Design one gear, used six times in a row, that slows a pool cleaner's 340 rpm turbine to about one turn a minute for its steering cam.

The turbine brings a pinion of 12 teeth, module 1, 25° pressure angle. Two parallel steel shafts, 6 mm thick and 22 mm apart, carry the gears alternately; they do not turn with them. Along the shafts, the row has 41 mm from the turbine's wall to the cam's inner face. The last gear drives the cam by entering a 12-tooth socket of the same module, 5.8 mm deep, in front of that face.

The cam needs up to 0.4 N m. Everything runs in pool water with some fine grit and no grease, and must also turn backward when someone spins the wheels by hand. That makes 900,000 pieces a year.

Six equal steps to 360 need 2.67 each. With a 12-tooth pinion and 22 mm between shafts, the wheel must have 32 teeth, and (32/12)⁶ = 360. So each piece is a 32-tooth wheel with a 12-tooth pinion in one acetal moulding.

The last wheel carries most: 0.4 / 0.016 = 25 N at the teeth. With a 4.5 mm face and a form factor of 0.27, that is 21 MPa, fair for acetal at this speed.

The pinion ends 11.3 mm from the gear's start. Each gear lies 5.75 mm beyond the one before, so the row takes about 40 mm. Wheels on neighbouring shafts overlap and pass with 1.25 mm between them; a 0.5 mm boss takes the thrust.

The 6.2 mm bore and thinned teeth leave play for water and grit. A 2 mm recess in the wheel's side evens out the wall.

CAD program (build123d, mm):

```python
"""Steering gear."""

import math
from functools import cache
from build123d import *

MODULE, PRESSURE, BACKLASH = 1, 25, 0.2
PINION_Z = 12
STEERING_Z = 32
BORE_D = 6.2
STACK_STEP = 5.75
STEERING_FACE = 4.5


def polar(radius, degrees):
    return radius * math.cos(math.radians(degrees)), radius * math.sin(math.radians(degrees))


def turned(*points):
    """A polygon of (radius, z), revolved about z."""
    with BuildPart() as body:
        with BuildSketch(Plane.XZ):
            with BuildLine():
                Polyline(*points, close=True)
            make_face()
        revolve(axis=Axis.Z)
    return body.part


def rod(d, start, end):
    way = Vector(end) - Vector(start)
    return Solid.make_cylinder(d / 2, way.length, Plane(start, z_dir=way))


def gear_face(teeth, tip=1.0, root=1.25, thinner=BACKLASH / 2):
    """A spur gear's outline, with a tooth on +x; tip and root are in modules from the pitch circle."""
    pitch, angle = MODULE * teeth / 2, math.radians(PRESSURE)
    base, low, high = pitch * math.cos(angle), pitch - root * MODULE, pitch + tip * MODULE

    def half_tooth(r):
        slope = math.acos(min(base / r, 1))
        return math.degrees((math.pi * MODULE / 2 - thinner) / (2 * pitch) + math.tan(angle) - angle - math.tan(slope) + slope)

    flank, edges, step = [max(low, base), pitch, high], [], 360 / teeth
    for k in range(teeth):
        rise, fall = ([polar(r, k * step + way * half_tooth(r)) for r in flank] for way in (-1, 1))
        edges += [Edge.make_three_point_arc(*rise), Edge.make_line(rise[2], fall[2]), Edge.make_three_point_arc(*fall[::-1])]
        gap = [polar(low, k * step + half_tooth(low)), polar(low, (k + 1) * step - half_tooth(low))]
        if low < base:
            gap = [fall[0], *gap, polar(base, (k + 1) * step - half_tooth(base))]
        edges += [Edge.make_line(a, b) for a, b in zip(gap, gap[1:])]
    return Face(Wire(edges))


def toothed(teeth, start, end, **form):
    return Solid.extrude(gear_face(teeth, **form).moved(Location((0, 0, start))), (0, 0, end - start))


def recess(inner, outer, face, depth):
    """A ring-shaped coring in a gear's side, from its face to a depth."""
    floor, out = face + depth, face - math.copysign(8, depth)
    return turned((inner, out), (outer, out), (outer, face), (outer - 0.15, floor), (inner + 0.15, floor), (inner, face))


@cache
def make_steering_gear():
    with BuildPart() as gear:
        add(toothed(STEERING_Z, 0.5, 0.5 + STEERING_FACE))
        add(recess(5.2, MODULE * STEERING_Z / 2 - 3.2, 0.5, 2), mode=Mode.SUBTRACT)
        add(toothed(PINION_Z, 0.5 + STEERING_FACE, 2 * STACK_STEP - 0.2))
        add(rod(10, (0, 0, 0), (0, 0, 0.5)))
        add(rod(BORE_D, (0, 0, -1), (0, 0, 20)), mode=Mode.SUBTRACT)
    return gear.part


result = make_steering_gear()
```
